Two small ball bearings tie a sliding, turning shaft to its wheeled carriage inside a vacuum tube, and this part shuts them into the carriage so that the shaft can also pull it along. On the carriage's end face, which is the datum, the bearings' 9 mm outer rings lie in an open pocket 8.15 mm deep that holds 8 mm of bearing; their inner rings are 5.6 mm across and turn with the shaft, which is 5.4 mm there, and two M2 threads lie 7.5 mm from the axis, opposite each other. A turning armature passes 2.5 mm in front of the datum, and the tube's bore is 23.6 mm. The pull is at most 14 N, where the magnetic drive slips; the part runs dry in ultra-high vacuum, is baked at 200 °C, and is needed 50 times a year.

A flat ring is enough, cut by laser from 304L sheet, with its two screw holes drilled and countersunk in a jig.

The bore decides whether it works. At 7.6 mm it overlaps the outer rings by 0.7 mm all round, and stays 1 mm clear of the inner rings, which turn. It closes the pocket without clamping the bearings, so they keep 0.15 mm of end play.

The thickness follows from the 2.5 mm in front of the carriage. A 1.5 mm sheet leaves 1 mm to the turning armature, and is just thick enough to sink an M2 countersunk head, 1.24 mm high. In a 1 mm sheet the heads would stand proud. Two screws easily hold 14 N.

The outside is 22 mm, which leaves 0.8 mm to the tube's bore all round.

The part in build123d (millimetres):

```python
"""Bearing keeper. Shuts the bearings' outer rings in, so that the shaft takes the carriage along both ways. z = 0 lies on the carriage."""

from build123d import *

SUNK_M2 = (2, 4.48, 1.3)
CLEAR_M2 = 2.2
CARRIAGE_RELIEF = 7.6
KEEPER_D = 22
KEEPER_T = 1.5
KEEPER_SCREW_R = 7.5
FLIP = Rot(180, 0, 0)


def up(z):
    return Pos(0, 0, z)


def spin(angle):
    return Rot(0, 0, angle)


def annulus(outside, bore, z=0):
    with BuildSketch(Plane.XY.offset(z)) as section:
        Circle(outside / 2)
        Circle(bore / 2, mode=Mode.SUBTRACT)
    return section.sketch


KEEPER_PLACES = [spin(angle) * Pos(KEEPER_SCREW_R, 0) * FLIP for angle in (45, 225)]  # between the forks that hold the carriage's wheels, where its threaded holes run through and are open to the vacuum

with BuildPart() as part:
    extrude(annulus(KEEPER_D, CARRIAGE_RELIEF), -KEEPER_T)
    with Locations(*[place * up(KEEPER_T) for place in KEEPER_PLACES]):
        CounterSinkHole(CLEAR_M2 / 2, SUNK_M2[1] / 2, counter_sink_angle=90)

result = part.part
```
